- Turning axle for one wheel of an unsprung outdoor rover, driven by a toothed pulley.
- Datum: inboard face of the inner bearing. Distances run outward, in mm.
- Bearings, bore 20: at 0–12 and 86–98.
- Pulley, bore 20, keyway 6 wide: 19–69. Loose spacers fill the gaps to both bearings.
- Lip seal for a 25 mm shaft: 100–107.
- Wheel hub, bore 20, keyway 6 wide: 111–153. Wheel's middle plane: 149.
- A washer with an 8.4 hole bears on the inner bearing at 0, and a cap with a 9 hole on the hub at 153. Both must clamp what they touch.
- Worst load: 432 N upward and 345 N sideways at the tyre, 156 mm from the axis; torque 55 N m.
- Mud and water outside the seal. 200 a year.

The seal needs a 25 mm track just where bearing and hub need a shoulder, so one collar from 98 to 111 does all three jobs. It is ground for the lip, and a 1.5 mm lead lets it slip into the seal. Grinding alone is not enough: a lip's track needs 45 HRC, or 55 where mud gets at it, and plain C45 is far softer. So the collar is induction hardened to 55 HRC, about 1 mm deep, before it is ground. The hardened band covers the seal's 100–107 and ends short of the collar's two corners, where its edge would help cracks to start. Everything else is 20 mm, with both bearing seats turned in one chucking so that they are in line, and only after the hardening, which can bend the axle.

Against yield, the weakest place is the start of the hub's keyway, at 113.5. There 345 × 156 + 432 × 35.5 gives 69 N m. A 3.5 mm deep keyway leaves a section modulus of about 640 mm³, hence 108 MPa, or 127 with the torque. C45 yields at more than twice that.

But the axle turns under this load, so the bending reverses at every turn and fatigue decides. At the bearing's shoulder, at 98, 345 × 156 + 432 × 51 gives 76 N m, or 97 MPa on the full section of 785 mm³. Sharp corners where the collar meets the 20 mm seats would start cracks: their notch factor is 2 or more, so the 97 MPa would count as 194 at least. Both corners therefore have a radius of 0.4 mm, which clears the bearing's 0.6 mm corner and the 0.5 mm chamfer of the hub's bore. The notch factor is then about 1.8, and the 97 MPa count as 175. The keyway's end, 108 MPa at a factor of about 1.6, comes to much the same. Turned C45 of this size stands about 220 MPa of reversed bending. With the steady torque, that leaves only about a tenth in hand at the worst load.

The keyways are closed at both ends, 45 mm long for the pulley and 36 for the hub, so the keys can't creep out. Each end of the axle stops 1 mm short of the face to be clamped. The M8 screws in its ends therefore pull on bearing and hub, not on the axle itself.

The part in build123d (millimetres):

```python
"""Axle. Z runs outward from its inboard end, which lies 1 mm outward of the brief's datum.
HALF_WIDTH and the places named _OUT count from the rover's middle plane, 111 mm inboard of that datum."""

from build123d import *

HALF_WIDTH = 195
HUB_LENGTH = 42
AXLE_D = 20
COLLAR_D = 25  # the seal's track is induction hardened to 55 HRC, about 1 mm deep, then ground
AXLE_THREAD = 18
BEARING_W = 12
KEY_W = 6
KEY_DEPTH = 3.5
PULLEY_KEY = 45
HUB_KEY = 36
WALL_SEAT = 14
INNER_BEARING_OUT, OUTER_BEARING_OUT = 111, HALF_WIDTH + WALL_SEAT - BEARING_W
HUB_OUT = 222
AXLE_OUT = INNER_BEARING_OUT + 1
AXLE_LENGTH = HUB_OUT + HUB_LENGTH - 1 - AXLE_OUT
PULLEY_W = 22
PULLEY_FLANGE_T = 2
PULLEY_BOSS = 2
PULLEY_OUT, PULLEY_LENGTH = 130, 2 * (PULLEY_BOSS + PULLEY_W) + PULLEY_FLANGE_T
PULLEY_KEY_OUT, HUB_KEY_OUT = PULLEY_OUT + PULLEY_LENGTH / 2, (HUB_OUT + AXLE_OUT + AXLE_LENGTH) / 2
KEYWAYS = {"pulley": (PULLEY_KEY_OUT - AXLE_OUT, PULLEY_KEY), "hub": (HUB_KEY_OUT - AXLE_OUT, HUB_KEY)}  # middle along the axle, length
UP, DOWN = (Align.CENTER, Align.CENTER, Align.MIN), (Align.CENTER, Align.CENTER, Align.MAX)
CUT = Mode.SUBTRACT


def both_ends(length, x=0):
    return [Pos(x, 0, length), Pos(x, 0) * Rot(180, 0, 0)]


def behind(frames, depth=0):
    """The same spots on the far side of a wall, facing the other way."""
    return [frame * Pos(0, 0, -depth) * Rot(180, 0, 0) for frame in frames]


def outline(plane, points, radius=0):
    with BuildSketch(plane) as shape:
        area = sum(a[0] * b[1] - a[1] * b[0] for a, b in zip(points, points[1:] + points[:1]))
        Polygon(*(points if area > 0 else points[::-1]), align=None)
        if radius:
            fillet(shape.vertices(), radius)
    return shape.sketch


def holes(places, d, depth):
    """Holes that run from each place against its z."""
    with Locations(*places):
        Cylinder(d / 2, depth, align=DOWN, mode=CUT)


COLLAR, COLLAR_LEAD = (OUTER_BEARING_OUT + BEARING_W - AXLE_OUT, HUB_OUT - AXLE_OUT), 1.5
COLLAR_CORNER = 0.4  # radius at both seats; clears the bearing's 0.6 corner and the hub's 0.5 chamfer
TAP_DRILL = {3: 2.5, 4: 3.3, 5: 4.2, 8: 6.8}
TAP_RUNOUT = 4


def tapped(places, size, depth):
    """Blind tapped holes, drilled a little deeper than their thread."""
    holes(places, TAP_DRILL[size], depth + TAP_RUNOUT)
    holes(places, size, depth)
    with Locations(*behind(places, depth + TAP_RUNOUT)):
        Cone(TAP_DRILL[size] / 2, 0, 0.3 * TAP_DRILL[size], align=UP, mode=CUT)


r, collar, (start, end) = AXLE_D / 2, COLLAR_D / 2, COLLAR
with BuildPart() as axle:
    profile = [(0, 0), (r - 1, 0), (r, 1), (r, start), (collar - 0.5, start), (collar, start + COLLAR_LEAD), (collar, end), (r, end),
               (r, AXLE_LENGTH - 1), (r - 1, AXLE_LENGTH), (0, AXLE_LENGTH)]
    revolve(outline(Plane.XZ, profile), Axis.Z)
    fillet([e for e in axle.edges().filter_by(GeomType.CIRCLE) if abs(e.radius - r) < 0.01 and start - 1 < e.center().Z < end + 1], COLLAR_CORNER)
    with BuildSketch(Plane.YZ.offset(r - KEY_DEPTH)):
        for middle, length in KEYWAYS.values():
            with Locations((0, middle)):
                SlotOverall(length, KEY_W, rotation=90)
    extrude(amount=KEY_DEPTH, mode=CUT)
    tapped(both_ends(AXLE_LENGTH), 8, AXLE_THREAD)

result = axle.part
```
